- Purpose: shuts the service window at the back of a robot's base. Fitters take it off to reach the cable plugs.
- Datum: the window's centre, on the milled land.
- The window is 120 wide and 100 high.
- The land lies in a recess of 156 × 136 mm with 12 mm corners, about 10 mm deep.
- M5 threads in the land: x = -67, 0 and 67 at y = ±57, and x = ±67 at y = 0.
- Seal: 1 mm rubber sheet, squeezed to 0.8 mm.
- Inside, clean air at up to 0.3 bar; outside, paint mist and solvent wipes.
- 400 are needed each year.

Bare hands handle this lid, and it has to seal again each time. The air's push is only 0.03 N/mm² × 120 × 100 mm = 360 N, or 45 N for each of eight screws. A 4 mm plate of S235 is enough, and with its rubber it lies 4.8 mm high, well inside the recess.

It is laser-cut to 150 × 130 mm with 10 mm corners. That leaves 3 mm all round in the recess, so it drops in without scraping the paint, and gives 15 mm of land around the window for rubber and screws.

The 5.5 mm holes come straight from the laser. Tumbling takes the sharp edges off for the fitters' hands, and paint follows.

The model, in FreeCAD:

```python
"""Entry blank. z = 0 is the plate's underside, 0.8 mm out from the land, on the squeezed rubber; z points out of the base."""

import FreeCAD as App
import Part
from FreeCAD import Vector


def grid(xs, ys):
    return [(x, y) for x in xs for y in ys]


SQUEEZED = 0.8
CLEARANCE = {3: 3.4, 4: 4.5, 5: 5.5, 6: 6.6, 8: 9, 12: 14}
THIN_PLATE = 4
BLANK_BOLTS = grid((-67, 0, 67), (-57, 57)) + grid((-67, 67), (0,))


def rods(points, d, z0, z1):
    return [Part.makeCylinder(d / 2, z1 - z0, Vector(x, y, z0)) for x, y in points]


plate = Part.makeBox(150, 130, THIN_PLATE, Vector(-75, -65, 0))
uprights = [e for e in plate.Edges if e.BoundBox.ZLength > THIN_PLATE / 2]
plate = plate.makeFillet(10, uprights)

result = plate.cut(rods(BLANK_BOLTS, CLEARANCE[5], -SQUEEZED, THIN_PLATE))
Part.show(result)
```
